Design the gripping piece for the two ends of a glove strap. The strap passes through the thumb web and fastens to loop plush on the back of the hand and on the palm. The wearer's other hand pulls it open and presses it shut at every session.

Both strap ends are 2 mm neoprene with a round end. One is 27 mm wide, the other 22 mm. Measured from the tip of either end, the piece is centred at 17 mm. It is sewn with a closed rectangle of stitches, 20 x 14 mm on the wide end and 20 x 10 mm on the narrow one. It must not show beyond the strap or scratch the skin. We want one piece for both ends, 40,000 a year.

Nylon hook tape, 1.5 mm thick, grips the plush directly and is cut from the roll with a steel-rule die.

The larger stitch rectangle sets the size. With 1 mm of tape outside the 20 x 14 mm seam, the patch is 22 x 16 mm. On the 22 mm strap end that leaves 3 mm of neoprene on each side, so the hooks stay covered. The patch begins 6 mm from the tip, where the round end is already wider than the patch, and the bare tip gives the fingers something to pull.

Corners of 2 mm radius keep the edge from lifting when the strap is peeled open.

The part in CadQuery (millimetres):

```python
"""Strap hook patch. The origin is the middle of the patch, 17 mm from the strap's tip; z = 0 is the face sewn to the strap, and the hooks face -z."""

import cadquery as cq

hook_t = 1.5
patch_l = 20
patch_w = 14

result = (
    cq.Workplane("XY")
    .rect(patch_l + 2, patch_w + 2)
    .extrude(-hook_t)
    .edges("|Z")
    .fillet(2)
)
```
